At the front of a small robot, two touch switches have to sit high enough for their feelers to meet a wall 20 to 25 mm above the floor. The frame plate's top is 10 mm above the floor, and plate and switches share four holes for M2 screws in a line across the robot, 5.45 and 14.95 mm either side of the middle; each switch is 19.8 mm long and 6.4 mm thick, reaches 7.3 mm ahead of that line (its pivot a little further), and has its feeler at mid-thickness. The same part stops the battery, whose lower rivets, 2.8 mm across, stand 7.4 mm above the plate and press through a foil 6.5 mm behind the hole line with 2 N when the robot stands on its nose. One a year, used indoors.

This is a spacer and a stop under small loads, so plywood will do. It is routed and drilled from 9 mm sheet.

The thickness answers both jobs. It puts the feelers at 10 + 9 + 3.2 = 22.2 mm above the floor, inside the wanted band. It also just covers the battery's lower rivets, whose upper edge is 7.4 + 1.4 = 8.8 mm above the plate.

The block is 40 mm wide, so both switches rest on it over almost their full length. From front to back it measures 13.7 mm: 7.2 mm ahead of the hole line to carry the switches, and 6.5 mm behind it to meet the foil.

Four 2.4 mm holes let the M2 screws run from the plate right through to the switches, so the block needs no fastening of its own. The corners have a 1 mm radius.

The model, in build123d:

```python
"""Nose block. z = 0 is the top of the frame plate, -y points ahead, and the hole line lies at y = -28.8."""

from build123d import *

nose_w = 40
nose_front = -36
nose_r = 1
block_h = 9
switch_x, switch_y = 10.2, -31
switch_pitch, switch_hole_y, nose_hole_d = 9.5, 2.2, 2.4
nose_screws = [(side * switch_x + way * switch_pitch / 2, switch_y + switch_hole_y) for side in (-1, 1) for way in (-1, 1)]
holder_front = -21.2
rivet_tail = 0.3
link_t = 0.3
shield_t = 0.5
block_back = holder_front - link_t - rivet_tail - shield_t  # the nose block is the pack's front stop


def nose_outline(back):
    with BuildSketch() as nose:
        with Locations((0, nose_front)):
            RectangleRounded(nose_w, back - nose_front, nose_r, align=(Align.CENTER, Align.MIN))
        with Locations(*nose_screws):
            Circle(nose_hole_d / 2, mode=Mode.SUBTRACT)
    return nose.sketch


with BuildPart() as block:
    extrude(nose_outline(block_back), amount=block_h)

result = block.part
```
